A hybrid stepper's rotor has four toothed cores, each 5.76 mm long and made of fifteen of these sheets and one end sheet. That makes 60 in a motor and 1.2 million a year. The core is pressed on a shaft seat of 4.05 mm and turns in a stator bore of 11.85 mm, whose teeth are 7.2 degrees apart, with 0.075 mm of air all round. A ring magnet of 10.5 mm outside and 4.2 mm inside diameter is bonded to one end face of each core. The sheets must stay together as a core while it is pressed on, and the built rotor is ground outside. Price counts for more than iron loss.

To match the stator the sheet has 50 teeth at 7.2 degrees on a diameter of 11.7 mm. The gaps between them are 0.45 mm wide at the rim and 0.33 mm deep, which leaves tooth tips of about 0.29 mm. These are the sizes after grinding. A sheet blanked at 11.7 mm would have no stock for it: each 0.01 mm ground off the radius would widen the 0.075 mm air gap by 13%. So the sheet is blanked at 11.8 mm, 0.05 mm more a side, with the gaps' flanks run on outward. The end sheet is ground with these, and its designer is asked for the same 11.8 mm.

More than a million a year calls for a progressive die, and DC01 strip keeps the price down. Sixteen sheets of 0.36 mm make up the core's length.

The bore is 4.03 mm, so it grips the seat by 0.02 mm without a key or knurl. Four half-sheared pegs hold the core together, each 0.82 mm across in the next sheet's 0.80 mm pit. They sit 3.8 mm from the axis, about midway between bore and tooth roots, where they weaken neither.

The part in FreeCAD (millimetres):

```python
"""Rotor lamination."""

from math import cos, radians, sin
import FreeCAD as App
import Part
from FreeCAD import Vector

SHEET = 0.36
LOCK_D, LOCK_PEG_D, LOCK_H = 0.8, 0.82, 0.18  # half-sheared interlocks, each peg tight in the next pit
ROTOR_TEETH = 50
TOOTH_PITCH = 360 / ROTOR_TEETH
ROTOR_D = 11.7  # after grinding
GRIND_STOCK = 0.05  # a side, ground off the built rotor
GAP_MOUTH, GAP_FLOOR, GAP_DEEP = 0.45, 0.33, 0.33  # between two teeth
CORE_BORE = 4.03
ROTOR_LOCK_R, ROTOR_LOCKS = 3.8, 4
Z_AXIS = Vector(0, 0, 1)


def polar(r, angle):
    return r * cos(radians(angle)), r * sin(radians(angle))


ROTOR_LOCK_SPOTS = [polar(ROTOR_LOCK_R, k * 360 / ROTOR_LOCKS) for k in range(ROTOR_LOCKS)]


def tooth_gap(way):
    """The gap between two teeth, about its mouth; it runs outward (1) or inward (-1)."""
    flare = (GAP_MOUTH - GAP_FLOOR) / 2
    corners = [(-GAP_DEEP, -GAP_MOUTH / 2 - flare), (GAP_DEEP, -GAP_FLOOR / 2), (GAP_DEEP, GAP_FLOOR / 2), (-GAP_DEEP, GAP_MOUTH / 2 + flare)]
    return [(way * x, way * y) for x, y in corners]


def rotor_outline(stock=0):
    # the circle starts in a gap, so that no tooth tip is split
    rim = Part.makeCircle(ROTOR_D / 2 + stock).rotated(Vector(), Z_AXIS, TOOTH_PITCH / 2)
    disc = Part.Face(Part.Wire(rim))
    points = [Vector(ROTOR_D / 2 + x, y, 0) for x, y in tooth_gap(-1)]
    gap = Part.Face(Part.makePolygon(points + points[:1]))
    gaps = [gap.rotated(Vector(), Z_AXIS, (k + 0.5) * TOOTH_PITCH) for k in range(ROTOR_TEETH)]
    return disc.cut(gaps).Faces[0]


outline = rotor_outline(GRIND_STOCK)
window = Part.makeCylinder(CORE_BORE / 2, SHEET)
locks = ROTOR_LOCK_SPOTS

pits = [Part.makeCylinder(LOCK_D / 2, LOCK_H, Vector(x, y, 0)) for x, y in locks]
pegs = [Part.makeCylinder(LOCK_PEG_D / 2, LOCK_H, Vector(x, y, SHEET)) for x, y in locks]

sheet = outline.extrude(Vector(0, 0, SHEET))
sheet = sheet.cut([window] + pits)
sheet = sheet.fuse(pegs).removeSplitter()

result = sheet
Part.show(result)
```
